The live solder tags of a 12 V motor stand over the bottom of a trench in an anodised aluminium cover. If a tag or a strand of wire scratches through the anodising, the motor shorts to the case. Design the insulation for that floor.

The trench is 10 mm wide with full-round ends, whose centres lie 13.25 mm apart; the motor's axis passes through one of them. The tags end 0.7 mm above the floor and the motor's brush cap 0.8 mm. The part must stay put when the cover is taken off for repairs. Dry air, some warmth from the motor, no load. 3,000 a year.

A flat piece of PET film, 0.2 mm thick and self-adhesive, does this. It leaves 0.5 mm under the tags and 0.6 under the brush cap, so nothing rubs on it.

The outline follows the trench with 0.2 mm of gap all round: 9.6 wide, 22.85 long, with full-round ends. The gap lets it be laid by hand without riding up the walls, where an edge could lift. The ends have no corners to peel, and the two of them are alike, so it can't be put in the wrong way round.

It is die-cut from sheet, which needs only a closed outline of one line.

The model, in build123d:

```python
"""Insulating film."""

from collections import namedtuple
from build123d import *

Gear = namedtuple("Gear", "module teeth shift tip")
MOTOR_PINION, WHEEL_1 = Gear(0.3, 9, 0.5, 3.45), Gear(0.3, 54, -0.5, 16.5)
PINION_3, OUTPUT_WHEEL = Gear(0.4, 12, 0.5, 6), Gear(0.4, 42, -0.5, 17.2)
MIDDLE_Y = -OUTPUT_WHEEL.module * (OUTPUT_WHEEL.teeth + PINION_3.teeth) / 2
MOTOR_Y = MIDDLE_Y - WHEEL_1.module * (WHEEL_1.teeth + MOTOR_PINION.teeth) / 2
TRENCH_W = 10
TRENCH_Y = -7
FILM_T, FILM_GAP = 0.2, 0.2


def stadium(z, radius, top_y, bottom_y):
    with BuildSketch(Plane.XY.offset(z)) as outline:
        with Locations((0, (top_y + bottom_y) / 2)):
            SlotCenterToCenter(top_y - bottom_y, 2 * radius, rotation=90)
    return outline.sketch


with BuildPart() as film:
    extrude(stadium(0, TRENCH_W / 2 - FILM_GAP, TRENCH_Y - MOTOR_Y, 0), FILM_T)

result = film.part
```
